- Sheet of the core that carries the magnets of an eight-pole servo rotor.
- The core is 30 mm long. With the magnets and a wrap over them, 44.2 mm across, it turns inside the stator's 45 mm bore with 0.4 mm of clearance.
- Shaft: 20 mm seat, knurled 0.08 over, with a keyway 3.05 wide on the x axis whose floor is at radius 8.8.
- Magnets: two rows of eight, each row half the core's length. Inner radius 18.5, arc 40.5°, 1.3 thick at the edges. One row sits 3.75° to one side of the keyway, the other 3.75° to the other side.
- Torque 5.9 N m; 4,500 rpm.
- Sixty a motor, 1,200,000 a year.

One sheet can serve both magnet rows if its poles stand 3.75° off the keyway: turn half the stack over and the rows are 7.5° apart. That saves a second die.

The sheet is 0.5 mm M400-50A, 37 mm across. A compound die cuts bore and rim in one stroke, so they run true to each other; with only 0.4 mm of clearance, that matters.

A tab, 3 mm wide and 1 mm high, runs in the keyway with 0.2 mm left above the floor. It sets the angle, while the press fit on the knurl grips the shaft.

Eight ribs place the magnets for bonding. The space between two magnets is 4.5° at radius 18.5, or 1.45 mm, and a rib is 1.2 mm wide. It stands 0.7 mm high, below the 1.3 mm edges of the magnets.

The part in build123d (millimetres):

```python
"""Rotor lamination. The poles stand half the skew off the tab; the second half of the stack is turned over."""

from build123d import *

SHEET = 0.5
PUNCH_R = 0.3
ROTOR_BORE = 20
TAB_W = 3
TAB_H = 1
POLES = 8
ROTOR_D = 37
SKEW = 7.5
POLE_RIB = (1.2, 0.7)

with BuildPart() as lamination:
    with BuildSketch():
        Circle(ROTOR_D / 2)
        with PolarLocations(ROTOR_D / 2, POLES, 180 / POLES + SKEW / 2):  # ribs that place the magnets
            RectangleRounded(2 * POLE_RIB[1], POLE_RIB[0], PUNCH_R)
        Circle(ROTOR_BORE / 2, mode=Mode.SUBTRACT)
        with Locations((ROTOR_BORE / 2, 0)):
            RectangleRounded(2 * TAB_H, TAB_W, PUNCH_R)
    extrude(amount=SHEET)

result = lamination.part
```
